Raw air carrying cutting-oil mist enters the base of our collector from the rear, at 7,000 m³/h. We want most of it to strike a plate first, so that the heavy drops fall out before the air rises through the mesh pads.

Heights are from the ground, distances from the cabinet's centre.
- The inlet is a window in the rear wall, 730 wide and central, from 395 to 732. The wall's inner face is 697 behind the centre.
- The baffle hangs from the underside of a steel deck at 848, with the middle of its sheet 420 behind the centre.
- The side walls are 697 to each side.
- The sump's gutter, where the oil should land, is at 320.

The air must get past without being squeezed faster than in the window. Oil that spreads on the plate should run down, not blow off its sides. One per machine, 60 a year.

Air comes through the window at 1.94 / (0.730 x 0.337) = 7.9 m/s and pushes on the plate with only 1.2 x 1.94 x 7.9 = 18 N. Light sheet is enough: 2 mm S235, laser cut, folded, welded to the deck and powder coated with the base.

The baffle is 902 wide, 86 more than the window on each side, so the jet can't shoot straight past its sides. It hangs down 370, to 478 above the ground, and misses only the window's lowest 83 mm. That leaves 158 to the gutter and 246 to each side wall, together about 0.38 m². The air passes at roughly 5 m/s, slower than in the window.

Both upright edges are folded toward the inlet, 51 deep. The air drives the oil film outward, and these lips stop it and lead it down. They also stiffen the hanging sheet. The lower edge is plain, so the oil drips off into the sump.

The model, in build123d:

```python
"""Inlet baffle. z = 0 is its top edge, 848 above the ground; y = 0 is the middle of its sheet, 420 behind the cabinet's centre, and +y points to the inlet."""

from build123d import *

DOWN = (0, 0, -1)
SIDES = (-1, 1)
LIGHT_SHEET = 2
BAFFLE_W = 900
BAFFLE_H = 370
BAFFLE_LIP = 50


def folded(points, t, r):
    """The section of sheet t thick along a middle line, bent to the inside radius r."""
    line = [Vector(*p) for p in points]
    ways = [(b - a).normalized() for a, b in zip(line, line[1:])]
    normals = [Vector(-w.Y, w.X) for w in ways]
    mitres = [normals[0], *((a + b) / (1 + a.dot(b)) for a, b in zip(normals, normals[1:])), normals[-1]]
    faces = {s: [p + m * (s * t / 2) for p, m in zip(line, mitres)] for s in SIDES}
    with BuildSketch() as section:
        with BuildLine():
            Polyline(*faces[-1], *faces[1][::-1], close=True)
        make_face()
        for k in range(1, len(line) - 1):
            for s in SIDES:
                inside = s * ways[k - 1].cross(ways[k]).Z > 0
                fillet(section.vertices().sort_by_distance(faces[s][k])[0], r if inside else r + t)
    return section.sketch


x = BAFFLE_W / 2
with BuildPart() as part:
    extrude(folded([(-x, BAFFLE_LIP), (-x, 0), (x, 0), (x, BAFFLE_LIP)], LIGHT_SHEET, LIGHT_SHEET), BAFFLE_H, dir=DOWN)

result = part.part
```
